This is the moving conductor of a changeover switch: 63 A at 220 V, to one of two fixed contacts.

- Datum: the shaft's axis, with the blade at mid stroke and pointing up. It swings 15° each way.
- Fixed contact faces: vertical, 11 mm either side of the axis, centred 19 mm above it. Contact force 7 N.
- Moving tips to be carried: 5 mm long, 2.5 mm wide, 1 mm thick. They must land flat.
- Carrier: an 8 mm round hub on the axis and a 3.0 mm post 11 mm above it.
- Two braids, 3.2 mm wide in the plane of swing, one on each face. They leave forward and 45° downward, and their ends lie 7.5 mm from the axis.
- Room: a 4.8 mm slot between steel arc plates from 16.5 mm up, and a barrier 24.6 mm up. Below the hub, a fixed rib of the case comes from one side to 0.8 mm from the blade's middle plane. It lies 11.4 to 12.7 mm below the axis, and runs from 5.4 mm behind it to 3.2 mm forward of it.
- Number: 200,000 a year.

All the interfaces lie in one plane, so the blade is a flat blank from copper strip, pierced and cut in one die.

- It is 2.5 mm thick, the width of the tips, and leaves 1.15 mm to the arc plates on each side.
- The tip seats slant by 15°, the angle of swing. At each end of travel the seat stands upright 10 mm from the axis, and the 1 mm tip reaches the contact's face.
- Round the hub the blade is 15.2 mm wide with an 8.1 mm hole. That leaves 2 x 3.55 x 2.5 = 17.7 mm², or 3.6 A/mm² on average.
- The 2.92 mm hole presses on the 3.0 mm post, so the blade cannot turn on its hub.
- An ear points along the braids. It is 6.4 mm wide at its root and 5.2 mm at its end, 12.5 mm from the axis, which gives each braid 5 mm of length to weld on.
- The ear's lower side tapers from the root to a corner 2 mm off the ear's middle line, which clears the rib below the hub by 0.6 mm on the forward contact. With the corner at 3.2 mm, like the upper one, the ear would run 0.2 mm into the rib, about 1° early, and the tips would stay some 0.4 mm apart.

CAD program (FreeCAD, mm):

```python
"""Blade."""

import math

import FreeCAD as App
import Part
from FreeCAD import Vector

STEP_FACE = 32.4
FACE = 58.4
BAR_T = 2
BAR_DEPTH = 16.8
SOURCE_1 = (FACE - BAR_DEPTH, 41.1, 1)
SOURCE_2 = (STEP_FACE - BAR_DEPTH, 53.4, 1)
AXIS = (SOURCE_1[0] + SOURCE_2[0] + BAR_T) / 2
BAR_GAP = SOURCE_1[0] - AXIS
SWING = 15  # each way from dead centre
HUB = 8
POST = 3
BLADE_T, BLADE_EYE, TIP_L, TIP_T, CONTACT, EAR, EAR_ANGLE = 2.5, 7.6, 5, 1, 19, 12.5, -45
LINK_R = 11
TIGHT = 0.08  # of a plastic peg in its hole


def turned(u, v, angle):
    """A sketch point, turned about the origin."""
    return App.Rotation(Vector(0, 0, 1), angle).multVec(Vector(u, v, 0))


TIP_SEAT = turned(BAR_GAP - 2 * TIP_T, CONTACT, SWING)  # middle of the blade's slanted edge


def rounded(corners):
    """A face whose corners are (x, y) or (x, y, radius), anticlockwise."""
    points = [Vector(c[0], c[1], 0) for c in corners]
    bends = []  # the points of each corner: one if sharp, three on the arc if rounded
    for i, corner in enumerate(points):
        if len(corners[i]) == 2:
            bends.append([corner])
            continue
        radius = corners[i][2]
        back = (points[i - 1] - corner).normalize()
        ahead = (points[(i + 1) % len(points)] - corner).normalize()
        half = back.getAngle(ahead) / 2
        reach = radius / math.tan(half)
        middle = (back + ahead).normalize() * (radius / math.sin(half) - radius)
        bends.append([corner + back * reach, corner + middle, corner + ahead * reach])

    edges = []
    for i, bend in enumerate(bends):
        edges.append(Part.LineSegment(bends[i - 1][-1], bend[0]).toShape())
        if len(bend) == 3:
            edges.append(Part.Arc(*bend).toShape())
    return Part.Face(Part.Wire(edges))


TIP_EDGE = [TIP_SEAT + turned(0, v, SWING) for v in (-TIP_L / 2 - 0.3, TIP_L / 2 + 0.3)]
EAR_END = [turned(EAR, v, EAR_ANGLE) for v in (-2, 3.2)]  # the lower corner comes in to clear the case's rib
BLADE = [(3.1, -BLADE_EYE, 2), *[(p.x, p.y, 1.5) for p in EAR_END], (BLADE_EYE, -3.1, 2), (BLADE_EYE, 3.1, 4),
         *[(p.x, p.y) for p in TIP_EDGE], *[(-p.x, p.y) for p in reversed(TIP_EDGE)],
         (-BLADE_EYE, 3.1, 4), (-BLADE_EYE, -3.1, 4), (-3.1, -BLADE_EYE, 4)]
BLADE_HOLES = [(0, 0, HUB + 0.1), (0, LINK_R, POST - TIGHT)]

piece = rounded(BLADE).extrude(Vector(0, 0, BLADE_T))
for x, y, d in BLADE_HOLES:
    piece = piece.cut(Part.makeCylinder(d / 2, BLADE_T, Vector(x, y, 0)))

result = piece
Part.show(result)
```
